100,000 a year: the member that links the steel shank of a hedge shear to the hand grip.

Start from its front end, which rests on the rim of a plastic insert. An 18 × 4 mm steel shank reaches 71 mm inside, wedged by that insert, which will be moulded to suit whatever bore you choose. An M4 screw enters from below, 7.5 mm from the front. At the rear a grip with an oval bore, 28 mm wide and 20 mm high, covers the last 110 mm and stops the end 274.5 mm from the front. A collar with the same oval covers the front.

The hand can push 200 N along the 28 mm direction, 168 mm behind the shank's end. Nothing may twist. Keep it light, because the user holds the tool out at arm's length, and expect rain and wet hands on the bare middle part.

Light, stiff, and the same section from end to end: that points to an aluminium extrusion. I use 6063-T6, sawn to 274.5 mm and anodised against wet hands.

The outside is the 28 × 20 mm oval that grip and collar fit, and the oval itself stops them turning. I choose a 1.5 mm wall all round. The worst bending is where the shank ends: 200 N × 168 mm = 34 Nm, over a section modulus of about 608 mm³, gives 55 MPa. That is well below the alloy's yield, and the tube weighs only about 79 g.

One 4.8 mm hole through the lower wall, 7.5 mm from the front, gives the M4 screw 0.4 mm of room on each side. It lies on the neutral line for the hand's push, so it costs little strength. The upper wall stays whole.

The part in OpenSCAD (millimetres):

```openscad
// Tube.

$fn = 96;

COLLAR_WALL = 2.5;
TUBE_W = 28;
TUBE_H = 20;
GRIP_X = -168.5;
TUBE_WALL = 1.5;
SEAT_L = 110;
INSERT_RIM = 1.5;
SCREW_X = -11.5;
SCREW_HOLE = 4.8;
TUBE_X = -COLLAR_WALL - INSERT_RIM;
TUBE_L = TUBE_X - GRIP_X + SEAT_L;

module ellipse(w, h) {
    scale([1, h / w]) circle(d = w);
}

difference() {
    translate([-TUBE_L, 0, 0])
        rotate([90, 0, 90])
            linear_extrude(TUBE_L)
                difference() {
                    ellipse(TUBE_W, TUBE_H);
                    ellipse(TUBE_W - 2 * TUBE_WALL, TUBE_H - 2 * TUBE_WALL);
                }
    translate([SCREW_X - TUBE_X, 0, -TUBE_H])
        cylinder(d = SCREW_HOLE, h = TUBE_H);
}
```
